An oval speaker, 20 x 14 x 4 mm, has to be held behind the round shell of a desktop robot and its sound led to the port, 100 times a year. From the speaker's axis at the front edge of a 2 mm shelf, with x toward the robot's middle, y rearward and z up, the shelf's top is at z 12 and the floor below at z −10. Screws of 2.2 mm enter the shelf from above at (0.5, 11.5) and (8.5, 11.5), a pillar stands on it at (−9, 3.5), and a camera bracket begins at x 15. The shell is centred on (28, 56), 73.4 mm in inner radius, and its port is an oval of 20.4 x 14.9 mm on the axis.

Without a duct the sound would spread inside the shell. The horn is therefore an oval duct whose inside matches the port, with a 1.3 mm wall. Its mouth is cut to a 72.3 mm radius about the robot's centre, so it ends 1.1 mm short of the shell all round. The duct stands about 13 mm out from the baffle on the inner side and 3 mm on the outer.

Behind it a 1.5 mm baffle with a 15 × 8 mm throat carries the speaker. A rim 2.5 mm deep locates the speaker with 0.1 mm of play a side.

The baffle hangs in front of the shelf's edge, 0.2 mm off the floor, and turns back over the shelf as a 2 mm flange with both screw holes. The flange stops short of the pillar.

Duct, baffle and flange come out in one piece in PA12, powder-printed with the duct upright and dyed red.

The part in CadQuery (millimetres):

```python
"""Right speaker horn."""

import cadquery as cq

PLATE, PLATE_R = 2, 72
FLOOR_Z, CHASSIS_Z = 8, 30  # undersides
FLOOR_TOP, CHASSIS_TOP = (z + PLATE for z in (FLOOR_Z, CHASSIS_Z))
NOSE_Y = -56
CLEAR_22 = 2.4
BLOCK_X = 23.5
BLOCK_Y = -42.5
BLOCK_SCREWS = [(dx, -2) for dx in (-4, 4)]
SPEAKER_X, SPEAKER_Z, SPEAKER, BAFFLE_W, BAFFLE_T = 28, 20, (20, 14, 4), 24.5, 1.5
DUCT, DUCT_WALL, THROAT, FLANGE_T = (23, 17.5), 1.3, (15, 8), 2
GAP = 0.2


def moved(places, by):
    return [(x + by[0], y + by[1]) for x, y in places]


def make_left_speaker_horn():
    """Baffle with an oval duct that ends at the shell; origin behind the baffle, on the speaker's axis."""
    low, shelf = FLOOR_TOP + GAP - SPEAKER_Z, CHASSIS_TOP - SPEAKER_Z
    screws = moved(BLOCK_SCREWS, (BLOCK_X - SPEAKER_X, BLOCK_Y - NOSE_Y))

    shell = (
        cq.Workplane("XY")
        .cylinder(2 * DUCT[1], PLATE_R + 0.3)
        .translate((-SPEAKER_X, -NOSE_Y, 0))
    )
    duct = (
        cq.Workplane("XZ")
        .slot2D(*DUCT)
        .slot2D(DUCT[0] - 2 * DUCT_WALL, DUCT[1] - 2 * DUCT_WALL)
        .extrude(20)
        .intersect(shell)
    )
    baffle = (
        cq.Workplane("XY")
        .box(BAFFLE_W, BAFFLE_T, shelf + FLANGE_T - low, centered=False)
        .translate((-BAFFLE_W / 2, -BAFFLE_T, low))
    )
    flange = (
        cq.Workplane("XY")
        .box(screws[1][0] + 3 + BAFFLE_W / 2, screws[1][1] + 3, FLANGE_T, centered=False)
        .translate((-BAFFLE_W / 2, 0, shelf))
    )
    # rim round the speaker
    rim = (
        cq.Workplane("XZ")
        .slot2D(SPEAKER[0] + 2.6, SPEAKER[1] + 2.6)
        .slot2D(SPEAKER[0] + GAP, SPEAKER[1] + GAP)
        .extrude(-2.5)
    )
    throat = cq.Workplane("XZ").slot2D(*THROAT).extrude(BAFFLE_T)
    screw_holes = (
        cq.Workplane("XY", origin=(0, 0, shelf))
        .pushPoints(screws)
        .circle(CLEAR_22 / 2)
        .extrude(FLANGE_T)
    )
    return duct.union(baffle).union(flange).union(rim).cut(throat).cut(screw_holes)


left = make_left_speaker_horn()

result = left.mirror("YZ")
```
